Under the belt of a shrink tunnel, a hot air pan stands in a painted steel tub. Line the tub along its closed side. Positions are measured from the tunnel's centreline.
- The pan's wall stands at 214 mm and reaches up to 200 °C.
- A liner sheet hangs down beside the pan, with its outer face at 218 mm; the insulation starts behind it.
- The tub's wall is at 265.5 mm. Above, its lip comes in to 237 mm.
- Between the tub's floor and the lip there are 116 mm.
- The tub is 1472 mm long between its end flanges, and two equal pieces line it end to end.
- The pieces go in from above, before the pan, and stay for the machine's life. No blown air reaches them.
- 600 pieces a year.

At 200 °C beside a painted wall, the lining must stand the heat and also keep its own shape, because nothing behind it holds it up. Rigid ceramic fibre board of the body-soluble kind (AES) does both, and a saw cuts it to size with no tooling. Board of refractory ceramic fibre (RCF) must not take its place, as its dust can cause cancer.

Each piece is a plain strip 735 x 116 x 20 mm. Two of them take 1470 mm of the 1472 mm available. The height fills the space between floor and lip, so heat has no open path over the top.

The board stands from 218 to 238 mm. Its outer edge tucks 1 mm under the lip, and 27.5 mm of still air remain between it and the tub's wall. It is lowered in, pushed outward and set in cement, which is also brushed over the faces to bind the dust.

The model, in OpenSCAD:

```openscad
// Side insulation, lying flat: x runs along the tub, and z toward the tub's wall.
// Origin: the middle of the face toward the pan, 218 from the tunnel's centreline.

$fn = 96;

SHEET = 1.5;
TUB_L = 1500;
TUB_H = 119;
TUB_END_FLANGE = 14;
BOARD = 20;
OVEN_X = TUB_L / 2 - TUB_END_FLANGE;

PAD_L = OVEN_X - 1;
SIDE_PAD = [PAD_L, TUB_H - 2 * SHEET];

module slab(length, width, thick) {
    translate([-length / 2, -width / 2, 0])
        cube([length, width, thick]);
}

slab(SIDE_PAD[0], SIDE_PAD[1], BOARD);
```
